Two fingers hold a microplate, 85.48 mm wide, by its long sides; design one that suits both sides. Measure forward from the gripper's middle and sideways from its centre plane, jaws shut.

Each finger hangs under two jaw lugs, 8 mm wide, at ±30 mm. M3 screws come down through them, 45.8 mm out. The gripper's side ends 42 mm out. Two rubber pads, 8 x 6 mm and 2.5 mm thick, go on the inner face at 98 and 122 mm. Opposite pads should stand about 80 mm apart. Each jaw then opens by 7.5 mm, and with the jaws open nothing may stand more than 16 mm beside the plate.

Grip force is 12 N, and both pads should bear evenly. Abuse at 126 mm: 50 N down, or 90 N up if the lift jams on one finger. 300 a year.

A jam decides the material. If the rear screw takes the moment, 90 N makes 7.8 N m at the front screw hole, where 3.35 mm of the 6.35 mm width is left: 345 MPa. That would bend 6061-T6 (275 MPa). 7075-T6 yields near 500 MPa.

The finger is laser-cut from 6.35 mm plate and 6.35 mm wide, so with the jaws open it takes 13.7 mm beside the plate. The shape is flat and the M3 threads go right through, so the same piece turned over serves the other side.

From the front lug onward the inner face leans in by 0.3°. The 12 N grip bends the finger back by about 0.2°, which brings both pads to bear. The last 20 mm taper to a 3 mm tip that finds its way into a nest.

The model, in build123d:

```python
"""Finger, as it hangs on the right jaw.

x counts outward from its inner face, which is 42.6 mm from the gripper's centre plane with the jaws shut;
y counts forward from the gripper's middle, and z up from the finger's underside.
"""

from functools import cache
from build123d import *

UP = (0, 0, 1)
QUARTER = 6.35
LUG_Y = 30
LUG_W = 8
FINGER_X, FINGER_FROM, FINGER_TO, FINGER_TAPER, FINGER_TIP = 42.6, -35, 134, 20, 8
TOE_IN = 0.3  # degrees; the grip bends the fingers straight


def facing(point, way):
    return Location(Plane(origin=point, z_dir=way))


def boss(points, way, d, length, mode=Mode.ADD):
    with Locations(*[facing(p, way) for p in points]):
        Cylinder(d / 2, length, align=(Align.CENTER, Align.CENTER, Align.MIN), mode=mode)


def drill(points, way, d, depth):
    boss(points, way, d, depth, Mode.SUBTRACT)


def moved_to(frame, points):
    return [tuple((frame * Pos(*p)).position) for p in points]


FINGER_SCREWS = [(FINGER_X + QUARTER / 2, s * LUG_Y, 0) for s in (-1, 1)]
FINGER_FACE = Pos(0, LUG_Y + LUG_W / 2) * Rot(0, 0, TOE_IN)


@cache
def make_finger():
    heel, toe = (p[:2] for p in moved_to(FINGER_FACE, [(0, 0), (0, FINGER_TO - FINGER_TIP - FINGER_FACE.position.Y)]))
    with BuildPart() as finger:
        with BuildSketch():
            Polygon((0, FINGER_FROM), (QUARTER, FINGER_FROM), (QUARTER, FINGER_TO - FINGER_TAPER), (4, FINGER_TO), (1, FINGER_TO), toe, heel, align=None)
        extrude(amount=QUARTER)
        drill(moved_to(Pos(-FINGER_X, 0), FINGER_SCREWS), UP, 3, QUARTER)
    return finger.part


result = make_finger()
```
